Two battery packs ride under a drone on a flat platform. Take its centre as the origin. Each pack is 92 × 160 × 96 mm and weighs 3.2 kg; they stand 50 mm left and right of the origin, 8 mm aft, on rubber pads centred 48 mm fore and aft. Two 20 mm straps go round both packs and the platform at those pads. Below run two 15 mm square rails, 410 mm long from side to side, 70 mm fore and aft, with screw holes 182 and 198 mm out. End stops need screws 50 mm left and right, at 83 mm forward and 99 mm aft. A video box stands 76 mm left and 121 mm aft, with a 10 mm aerial passing down. The leg fittings leave 440 mm from side to side. Landings reach three times the weight. Sixty a year.

The rails do most of the carrying, so the tray can be a thin flat sheet. Phenolic laminate is light, does not conduct under the battery leads, and is routed to shape with no tooling.

It measures 410 × 326 × 2.5 mm. The length matches the rails and fits between the leg fittings. The width leaves room behind the packs for the video box.

In a landing at three times the weight, the packs press with 188 N. They sit 8 mm aft, so the aft rail takes 105 N of it. At a lever of 22 mm that is 2.3 N·m. Across the 282 mm left beside the windows it makes about 8 MPa.

Those windows, 64 × 60 mm under each pack, take out weight where no pad rests. Four slots of 25 × 4 mm sit just outside the packs, so the straps pull straight down. All screw holes are 3.4 mm, and a 12 mm hole passes the aerial.

The model, in build123d:

```python
"""Tray."""

from build123d import *

M3_CLEAR = 3.4
LEG_Y = 70
TRAY_L = 410
TRAY_W = 326
TRAY_T = 2.5
TRAY_SCREW_X = (182, 198)
PACK, PACK_X, PACK_Y = (92, 160, 96), 50, -8
PACK_PLAY = 0.5
CHOCK_SCREW = 10
CHOCK_Y = PACK[1] / 2 + 2 * PACK_PLAY
STRAP_Y = 48
STRAP_SLOT = (4, 25)
STRAP_X = PACK_X + PACK[0] / 2
LINK_AT = (-76, -121)
WHIP_D = 10
TRAY_HOLES = [(s * x, t * LEG_Y) for s in (1, -1) for t in (1, -1) for x in TRAY_SCREW_X]
CHOCK_HOLES = [(s * PACK_X, PACK_Y + t * (CHOCK_Y + CHOCK_SCREW)) for t in (1, -1) for s in (1, -1)]

with BuildPart() as p:
    with BuildSketch():
        RectangleRounded(TRAY_L, TRAY_W, 3)
        with GridLocations(2 * STRAP_X + STRAP_SLOT[0], 2 * STRAP_Y, 2, 2):
            SlotOverall(STRAP_SLOT[1], STRAP_SLOT[0], rotation=90, mode=Mode.SUBTRACT)
        with Locations((-PACK_X, 0), (PACK_X, 0)):    # windows under the packs
            RectangleRounded(64, 60, 10, mode=Mode.SUBTRACT)
    extrude(amount=TRAY_T)
    with Locations(*TRAY_HOLES, *CHOCK_HOLES):
        Hole(M3_CLEAR / 2)
    with Locations(LINK_AT):
        Hole(WHIP_D / 2 + 1)

result = p.part
```
